- Front part of a small underwater robot's hull; 30 a year.
- Datum: x aft from the nose, y starboard, z up from the centre line.
- Middle hull: seam x 203, section 93 × 218. Its oval spigot, 54 × 192 × 12 with O-ring, enters here; four M4 at y ±30, z ±70; dowel at y 37.
- Buoyancy unit along y, x 150: 90 mm flange, face y −37.5, six M4 on 80; 67 mm body to y 24, gears to 34.
- Thruster along y, x 75: 34 mm propeller; 42 mm guards from y ±22; 9 mm sealed cable stub at z 28.5; two M3 from starboard at x 52.5 and 97.5, z −13.
- Nose: lights 46 × 30 × 8; 20 mm charging pads, y ±27.5; 24 mm microphone, z 37; 4 mm wire, z 76.
- Sensor socket x 99, z −103.5; 40 mm trim discs from starboard, x 98, z −46; six electrodes, x 151; 8 mm status lamp on the back, x 177.
- Salt water, at 0.166 MPa over the air inside; knocks at 1 m/s.

Thirty shells with openings on every side do not pay for a mould, so I print this one in PA12 powder, seal it with epoxy and paint it. Seats, fairings and cable ways then come in the same piece.

The wall is 7 mm. Outside pressure pushes the tall flanks together, so I tie them across: the tunnel with 8 mm round its bore, the trim well with an 18 mm strut behind its floor, a 14 mm strut above, and two shelves. The upper shelf also carries the cable sockets.

Printed faces do not seal. The spigot's socket, the 9 mm cable gland and the seat under the 90 mm flange are therefore milled, and the first two have 30° lead-ins so that the O-rings are not cut. The socket leaves 0.2 mm round the spigot.

The seam screws sit deep in long open recesses in the flanks, which lean 2.2° inward toward the nose. A 2.6 mm peg in the piston seat clocks the buoyancy unit.

The model, in build123d:

```python
"""Bow shell."""

import functools
import math
from build123d import *

NOSE_X, BOW_SEAM, STERN_SEAM, TRANSOM_X = 2, 203, 352, 497
HULL_ROWS = [  # x, half width, half height, fullness (2 is an ellipse)
    (NOSE_X, 20, 36, 3.0), (25, 25.5, 52.5, 2.4), (55, 31, 69, 2.15), (100, 37.5, 86, 2.05), (150, 42.5, 99, 2.0),
    (BOW_SEAM, 46.5, 109, 2.0), (260, 49, 116, 2.05), (310, 50, 119, 2.15), (STERN_SEAM, 50, 120, 2.2)]
NOSE_ROUND = 3
WALL = 7
ROOM_START = 23
SPIGOT_L = 12
SPIGOT_PLAY = 0.2
BOW_SPIGOT = (27, 96)
SPIGOT_END_R = 15
SOCKET_LEAD = 1.4
LEAD_SLOPE = math.tan(math.radians(30))
KEY_D, KEY_L, KEY_Y = 3, 12, (37, 45)  # a dowel in each seam lets bow and stern go on one way up only
STRUT_D = 14
BOW_STRUT = (126, 57)
BOW_SCREW = (30, 70)
RECESS_LEAN = 2.2
BOW_SCREW_SEAT = 191
SCREW_RECESS = 10.5
GLUE_GAP = 0.2  # a side, in printed seats
ELECTRODE_Z = 85
BOW_ELECTRODE_X = 151
ELECTRODE_D = 11.5
ELECTRODE_SINK = 1
ELECTRODE_STEM = 4
ELECTRODE_STEM_L = 10
POTTING_CUP = (8, 1.6)
CLUSTER_L = 46
CLUSTER_W = 30
CLUSTER_T = 8
CLUSTER_X, CLUSTER_Y, CLUSTER_Z, NOSE_CLUSTER_X = 311, 47, 112, 9
BAR_W = 15
MIC_D = 24
MIC_Z = 37
MIC_BACK = 36
ARCH_D = 4
ARCH_X = -4.5
ARCH_Z = 76
ARCH_BENDS, ARCH_FLAT = ((20, 68), (90, 22)), 8  # radius and angle; the straight between them is for the bender's clamp
ARCH_END = 92
ARCH_SIN, ARCH_COS = math.sin(math.radians(ARCH_BENDS[0][1])), math.cos(math.radians(ARCH_BENDS[0][1]))
ARCH_LEVEL = ARCH_X + ARCH_BENDS[0][0] * (1 - ARCH_COS) + ARCH_FLAT * ARCH_SIN + ARCH_BENDS[1][0] * ARCH_COS
DOCK_Y, DOCK_D, DOCK_L, DOCK_FAIRING_END = 27.5, 20, 10, 52
COIL_STEM = 10
COIL_L = 24
CHIN_X, CHIN_Z, CHIN_D, CHIN_L, CHIN_WAY = 99, -103.5, 29, 35, 18
STATUS_X = 177
TUNNEL_X = 75
TUNNEL_D = 36
GRILLE_D = 42
GRILLE_IN = 22
SPOKE_ANGLES = (270, 150, 30)
EAR_R = 26
EAR_D = 9
GUARD_PLAY = 0.4
WIRE_R = 28.5
WIRE_LUG_D = 12
STUB_BORE = 9
STUB_LEAD = 0.6
STUB_BOSS_Y = 13
PORT_AXIS_X, FLANGE_FACE, FLANGE_T, FLANGE_D, FLANGE_BOLTS, FLANGE_SCREWS = 150, -37.5, 4, 90, 80, 6
FLANGE_SEAT = FLANGE_FACE + FLANGE_T
CYLINDER_D = 67
GEAR_PLATE_Y = 20
GEAR_PLATE_T = 4
GEAR_PLATE_BOLTS = 61.4
KEY_ANGLE = 180
MODULE = 0.5
PINION_TEETH = 22
WHEEL_TEETH = 44
GEAR_Y = 25.1
GEAR_HUB_L = 5
GEAR_W = 4
PINION_HUB = 9
WHEEL_HUB = 14
GEAR_CENTRES = MODULE * (PINION_TEETH + WHEEL_TEETH) / 2
LOOM_L = 14
LOOM_Z, LOOM_SHELVES, SHELF_T = 44, (160, 396), 6
TRIM_INSERT = (6, 10)
WELL_D, WELL_WALL, WELL_STRUT = 41, 6, 18
TRIM_WELLS = ((98, -14, -46), (452, 6, -26))
CORNERS = ((-1, 1), (1, 1), (-1, -1), (1, -1))
SUBTRACT = Mode.SUBTRACT


def rod(d, start, end, mode=Mode.ADD):
    """A cylinder along z."""
    with Locations((0, 0, (start + end) / 2)):
        Cylinder(d / 2, abs(end - start), mode=mode)


def bore(d, start, end):
    rod(d, start, end, SUBTRACT)


def block(xs, ys, zs, mode=Mode.ADD):
    with Locations(tuple(sum(span) / 2 for span in (xs, ys, zs))):
        Box(*(abs(b - a) for a, b in (xs, ys, zs)), mode=mode)


def outline(plane, points):
    with BuildSketch(plane) as shape:
        with BuildLine():
            Polyline(*points, close=True)
        make_face()
    return shape.sketch


def turned(*steps, mode=Mode.ADD):
    """A body of revolution about z through (diameter, z)."""
    revolve(outline(Plane.XZ, [(d / 2, z) for d, z in steps]), Axis.Z, mode=mode)


def oval_arcs(axes, less=0):
    """Four arcs, so that a smaller oval runs parallel to it."""
    wide, high, end = axes[0] - less, axes[1] - less, SPIGOT_END_R - less
    side = (wide ** 2 - end ** 2 + (high - end) ** 2) / (2 * (wide - end))
    y, z = (side - wide) * end / (side - end), (high - end) * side / (side - end)
    return [arc for s in (1, -1) for arc in (((s * y, -s * z), (s * wide, 0), (s * y, s * z)), ((s * y, s * z), (0, s * high), (-s * y, s * z)))]


def oval(x, axes, less=0):
    with BuildSketch(Plane.YZ.offset(x)) as shape:
        with BuildLine():
            for arc in oval_arcs(axes, less):
                ThreePointArc(*arc)
        make_face()
    return shape.sketch


def frame(origin, z_dir, x_dir=None):
    return Location(Plane(origin, x_dir=x_dir, z_dir=z_dir))


def polar(r, angle):
    return r * math.cos(math.radians(angle)), r * math.sin(math.radians(angle))


def along_x(y, z, x=0):
    """z aft, y up."""
    return frame((x, y, z), (1, 0, 0), (0, 1, 0))


def along_y(x):
    """z to starboard, x aft, y down."""
    return frame((x, 0, 0), (0, 1, 0), (1, 0, 0))


def row_at(rows, x):
    """The row at x, on smooth curves through the given ones."""
    k = max(i for i in range(len(rows) - 1) if i == 0 or rows[i][0] <= x)

    def slope(i, c):
        j = min(max(i, 1), len(rows) - 2)
        (x0, v0), (x1, v1), (x2, v2) = ((r[0], r[c]) for r in rows[j - 1:j + 2])
        first, second = (v1 - v0) / (x1 - x0), (v2 - v1) / (x2 - x1)
        return first + (second - first) * (2 * rows[i][0] - x0 - x1) / (x2 - x0)

    h = rows[k + 1][0] - rows[k][0]
    t = (x - rows[k][0]) / h
    return [(1 + 2 * t) * (1 - t) ** 2 * rows[k][c] + t * (1 - t) ** 2 * h * slope(k, c) + t * t * (3 - 2 * t) * rows[k + 1][c]
            + t * t * (t - 1) * h * slope(k + 1, c) for c in range(1, len(rows[0]))]


def hull_section(x, wall=0):
    wide, high, n = row_at(HULL_ROWS, x)
    lean = math.hypot(1, row_at(HULL_ROWS, x + 1)[1] - high)
    points = []
    for k in range(24):
        c, s = polar(1, 15 * k - 30)
        r = (abs(c) ** n + abs(s) ** n) ** (-1 / n)
        points.append((x, (wide - wall) * r * c, (high - wall * lean) * r * s))
    return Face(Wire([Edge.make_spline([Vector(p) for p in points], periodic=True, parameters=list(range(25)))]))


def hull_sections(start, end, count, wall=0):
    return [hull_section(start + (end - start) * k / (count - 1), wall) for k in range(count)]


def on_skin(x, z, side, sunk=0):
    """A place on the skin with z outward; side 0 is on the back or the belly."""
    def level(px, py, pz):
        wide, high, n = row_at(HULL_ROWS, px)
        return abs(py / wide) ** n + abs(pz / high) ** n

    wide, high, n = row_at(HULL_ROWS, x)
    p = Vector(x, side * wide * (1 - abs(z / high) ** n) ** (1 / n), z) if side else Vector(x, 0, math.copysign(high, z))
    out = Vector(*(level(*(p + d)) - level(*(p - d)) for d in (Vector(0.1, 0, 0), Vector(0, 0.1, 0), Vector(0, 0, 0.1)))).normalized()
    return frame(p - out * sunk, out, Vector(1, 0, 0) - out * out.X)


BOW_ELECTRODES = [*(on_skin(BOW_ELECTRODE_X, v * ELECTRODE_Z, s, ELECTRODE_SINK) for s, v in CORNERS), *(on_skin(BOW_ELECTRODE_X, v, 0, ELECTRODE_SINK) for v in (1, -1))]
CLUSTERS = {  # z outward, x along the plate
    "nose": frame((NOSE_CLUSTER_X, 0, 0), (-1, 0, 0), (0, 0, -1)), "stern": frame((TRANSOM_X + 1, 0, 0), (1, 0, 0), (0, 0, -1)),
    "top": frame((CLUSTER_X, 0, CLUSTER_Z), (0, 0, 1), (1, 0, 0)), "bottom": frame((CLUSTER_X, 0, -CLUSTER_Z), (0, 0, -1), (1, 0, 0)),
    "port": frame((CLUSTER_X, -CLUSTER_Y, 0), (0, -1, 0), (1, 0, 0)), "starboard": frame((CLUSTER_X, CLUSTER_Y, 0), (0, 1, 0), (-1, 0, 0))}
CLUSTER_WAY = (0, 8, 0)  # where the lead passes through the hull
STATUS = on_skin(STATUS_X, 1, 0, 1)
DOCKS = [along_x(s * DOCK_Y, 0) for s in (-1, 1)]
MIC, CHIN = along_x(0, MIC_Z), along_x(0, CHIN_Z, CHIN_X)
TUNNEL, PORT = along_y(TUNNEL_X), along_y(PORT_AXIS_X)
FLANGE_HOLES = [Pos(*polar(FLANGE_BOLTS / 2, 90 + k * 360 / FLANGE_SCREWS)) for k in range(FLANGE_SCREWS)]
BOW_SCREWS = [along_x(s * BOW_SCREW[0], v * BOW_SCREW[1]) for s, v in CORNERS]
BOW_RECESSES = [along_x(s * BOW_SCREW[0], v * BOW_SCREW[1], BOW_SCREW_SEAT - 4) * Rot(0, s * RECESS_LEAN, 0) for s, v in CORNERS]
WELLS = [frame(floor, (0, 1, 0), (1, 0, 0)) for floor in TRIM_WELLS]
KEYS = [along_x(y, 0, seam) for y, seam in zip(KEY_Y, (BOW_SEAM, STERN_SEAM))]
WIRE_SPOKE = Rot(0, 0, SPOKE_ANGLES[0])
STUB, EARS = WIRE_SPOKE * Pos(WIRE_R, 0), [Rot(0, 0, angle) * Pos(EAR_R, 0) for angle in SPOKE_ANGLES[1:]]


@functools.cache
def electrode_seat():
    """Spot face, cup and hole; the water presses the electrode onto its shoulder."""
    with BuildPart() as seat:
        rod(ELECTRODE_D + 0.6, 0, 5)
        rod(POTTING_CUP[0], -POTTING_CUP[1], 0)
        rod(ELECTRODE_STEM + 2 * GLUE_GAP, -ELECTRODE_STEM_L - 1, 0)
    return seat.part


@functools.cache
def cluster_seat():
    with BuildPart() as seat:
        half_l, half_w = CLUSTER_L / 2 + GLUE_GAP, CLUSTER_W / 2 + GLUE_GAP
        block((-half_l, half_l), (-half_w, half_w), (-CLUSTER_T, 15))
        with Locations(CLUSTER_WAY):
            rod(4, -CLUSTER_T - 9, -CLUSTER_T)  # potted
    return seat.part


def lug(d, reach, start, end, mode=Mode.ADD):
    """A round-ended tab of a tunnel guard, from its ring out along x to the origin."""
    rod(d, start, end, mode)
    block((GRILLE_D / 2 - 2 - reach, 0), (-d / 2, d / 2), (start, end), mode)


def well_boss(place):
    """A trim well's wall, and a strut from its floor to the port flank, left standing in the room."""
    with Locations(place):
        bore(WELL_D + 2 * WELL_WALL, -WELL_WALL, 60)
        bore(WELL_STRUT, -60, 0)


def well(place):
    with Locations(place):
        bore(WELL_D, 0, 60)
        bore(TRIM_INSERT[0], -TRIM_INSERT[1] - 1, 0)


def shelves(x):
    """Two struts between the flanks; the upper one carries the loom's sockets."""
    for v in (1, -1):
        block((x, x + LOOM_L), (-60, 60), (v * (LOOM_Z - SHELF_T), v * LOOM_Z), SUBTRACT)


def socket(seam, way, axes):
    """The bore of an end shell for the middle shell's spigot, with its lead-in."""
    loft([oval(seam, axes, -SPIGOT_PLAY - SOCKET_LEAD), oval(seam + way * SOCKET_LEAD / LEAD_SLOPE, axes, -SPIGOT_PLAY)], mode=SUBTRACT)
    extrude(oval(seam, axes, -SPIGOT_PLAY), SPIGOT_L + 1, (way, 0, 0), mode=SUBTRACT)


@functools.cache
def make_bow_shell():
    room_end = BOW_SEAM - SPIGOT_L - 0.5
    plate_back = GEAR_PLATE_Y + GEAR_PLATE_T
    with BuildPart() as room:
        loft(hull_sections(ROOM_START, room_end, 8, WALL))
        with Locations(TUNNEL):
            bore(GRILLE_D + 10, -50, 50)
            with Locations(STUB):
                bore(WIRE_LUG_D + 10, STUB_BOSS_Y, 50)
            with Locations(*EARS):
                bore(EAR_D + 10, GRILLE_IN - 11, 50)
        with Locations(PORT):
            bore(FLANGE_D + 10, -60, FLANGE_SEAT + 5.5)
            bore(FLANGE_D, -60, FLANGE_SEAT + 12)
            bore(CYLINDER_D + 8, GEAR_PLATE_Y, 60)
        with Locations(*BOW_RECESSES):
            bore(SCREW_RECESS + 9, -130, 10)
        with Locations(*BOW_ELECTRODES):
            bore(15, 1 - ELECTRODE_STEM_L, 5)
        with Locations(STATUS):
            bore(14, -9, 5)
        with Locations(MIC):
            bore(MIC_D + 8, 0, MIC_BACK + 4)
        with Locations(along_x(0, ARCH_Z)):
            bore(ARCH_D + 9, ARCH_LEVEL, ARCH_END + 5)
        well_boss(WELLS[0])
        shelves(LOOM_SHELVES[0])
        with Locations(Pos(0, 0, BOW_STRUT[1]) * along_y(BOW_STRUT[0])):
            bore(STRUT_D, -50, 50)
    with BuildPart() as fairing:
        with BuildSketch(Plane.XZ):
            with BuildLine():
                Polyline((2, DOCK_FAIRING_END), (0, DOCK_FAIRING_END), (0, DOCK_L), (DOCK_D / 2, DOCK_L))
                TangentArc((DOCK_D / 2, DOCK_L), (2, DOCK_FAIRING_END), tangent=(-0.02, 1))
            make_face()
        revolve(axis=Axis.Z)
    with BuildPart() as chin:
        with BuildSketch(Plane.XZ):
            with BuildLine():
                Polyline((0, CHIN_L), (0, 0), (CHIN_D / 2, 0))
                Spline((CHIN_D / 2, 0), (CHIN_D / 2 - 0.8, 14), (CHIN_D / 2 - 5, 27), (0, CHIN_L), tangents=((0, 1), (-1, 0)))
            make_face()
        revolve(axis=Axis.Z)
        with BuildSketch(Plane.XZ.offset(-5)):  # its pylon
            with Locations((0, 15)):
                Ellipse(6, 12)
        extrude(amount=-16)
    with BuildPart() as port:  # the seats of flange, cylinder and gear plate
        turned((0, -60), (FLANGE_D + 0.6, -60), (FLANGE_D + 0.6, FLANGE_SEAT), (CYLINDER_D + 0.4, FLANGE_SEAT), (CYLINDER_D + 0.4, GEAR_PLATE_Y - 1),
               (CYLINDER_D + 2, GEAR_PLATE_Y - 0.5), (CYLINDER_D + 0.4, GEAR_PLATE_Y + 0.8), (CYLINDER_D + 0.4, plate_back), (56, plate_back), (56, 31), (48, 33), (0, 33))
        for y, hub in ((0, WHEEL_HUB), (GEAR_CENTRES, PINION_HUB)):
            with Locations((0, y)):
                rod(hub + 4, plate_back, GEAR_Y + GEAR_W + GEAR_HUB_L + 1)
        with Locations(*FLANGE_HOLES):
            rod(5, FLANGE_SEAT, FLANGE_SEAT + 9)
        block((-10, 14), (-42, -20), (plate_back + 1, 31))  # window for the leads
        with Locations(polar(GEAR_PLATE_BOLTS / 2, KEY_ANGLE)):
            bore(2.6, plate_back - 3, plate_back)  # the peg that clocks the unit
    with BuildPart() as gland:  # milled land and lead-in for the thruster's stub
        turned((0, STUB_BOSS_Y - 1), (STUB_BORE, STUB_BOSS_Y - 1), (STUB_BORE, GRILLE_IN - STUB_LEAD / LEAD_SLOPE), (STUB_BORE + 2 * STUB_LEAD, GRILLE_IN), (0, GRILLE_IN))
    with BuildPart() as shell:
        loft(hull_sections(NOSE_X, BOW_SEAM, 11))
        fillet(shell.faces().sort_by(Axis.X)[0].edges(), NOSE_ROUND)
        with Locations(*DOCKS):
            add(fairing.part)
        with Locations(CHIN):
            add(chin.part)
        add(room.part, mode=SUBTRACT)
        socket(BOW_SEAM, -1, BOW_SPIGOT)
        with Locations(PORT):
            add(port.part, mode=SUBTRACT)
        with Locations(TUNNEL):
            bore(TUNNEL_D, -GRILLE_IN, GRILLE_IN)
            bore(GRILLE_D + 0.3, -50, -GRILLE_IN)
            bore(GRILLE_D + 2 * GUARD_PLAY, GRILLE_IN, 50)  # the thruster's seat
            with Locations(STUB):
                lug(WIRE_LUG_D + 2 * GUARD_PLAY, WIRE_R, GRILLE_IN, 50, SUBTRACT)
                add(gland.part, mode=SUBTRACT)
            with Locations(*EARS):
                lug(EAR_D + 2 * GUARD_PLAY, EAR_R, GRILLE_IN, 50, SUBTRACT)
                bore(4, GRILLE_IN - 7, GRILLE_IN)
        well(WELLS[0])
        with Locations(KEYS[0]):
            bore(KEY_D + 0.5, -KEY_L / 2 - 1, 0)
        for (s, _), recess in zip(CORNERS, BOW_RECESSES):
            with Locations(recess):
                bore(SCREW_RECESS + 0.3, -125, 0)
                block((0, s * 15), (-SCREW_RECESS / 2 - 0.15, SCREW_RECESS / 2 + 0.15), (-125, 0), SUBTRACT)
        for (s, _), screw in zip(CORNERS, BOW_SCREWS):
            with Locations(screw):
                bore(SCREW_RECESS, BOW_SCREW_SEAT - 5, BOW_SCREW_SEAT)
                block((0, s * 15), (-SCREW_RECESS / 2, SCREW_RECESS / 2), (BOW_SCREW_SEAT - 5, BOW_SCREW_SEAT), SUBTRACT)
                bore(4.5, BOW_SCREW_SEAT, BOW_SEAM)
        with Locations(*BOW_ELECTRODES):
            add(electrode_seat(), mode=SUBTRACT)
        with Locations(CLUSTERS["nose"]):
            add(cluster_seat(), mode=SUBTRACT)
            block((-CLUSTER_L / 2 + 2, CLUSTER_L / 2 - 2), (-CLUSTER_W / 2 - 1.2, CLUSTER_W / 2 + 1.2), (3, 15), SUBTRACT)
            block((-BAR_W / 2 - GLUE_GAP, BAR_W / 2 + GLUE_GAP), (-DOCK_Y, DOCK_Y), (-0.2, 15), SUBTRACT)
        with Locations(*DOCKS):
            bore(DOCK_D + 0.4, -1, DOCK_L)
            bore(COIL_STEM + 2 * GLUE_GAP, DOCK_L, COIL_L + 0.3)
            bore(5, DOCK_L, COIL_L + 8)
        with Locations(along_y(COIL_L + 5)):
            bore(4.5, -DOCK_Y, DOCK_Y)  # the coils' leads, potted
        with Locations(MIC):
            bore(MIC_D + 2 * GLUE_GAP, 0, MIC_BACK)
            bore(3, MIC_BACK, MIC_BACK + 6)
            block((-ARCH_D / 2 - 0.3, ARCH_D / 2 + 0.3), (0, 25), (0, MIC_BACK - 1), SUBTRACT)
        with Locations(along_x(0, ARCH_Z)):
            bore(ARCH_D + 2 * GLUE_GAP, ARCH_LEVEL, ARCH_END + 0.5)
        with Locations(CHIN):
            bore(16.3, 0, 12.5)
            bore(11, 12.5, CHIN_WAY + 4)
        with Locations((CHIN_X + CHIN_WAY, 0, CHIN_Z)):
            bore(6, 0, 24)
        with Locations(STATUS):
            bore(8.3, -5, 3)
            bore(4, -11, -5)
    return shell.part


result = make_bow_shell()
```
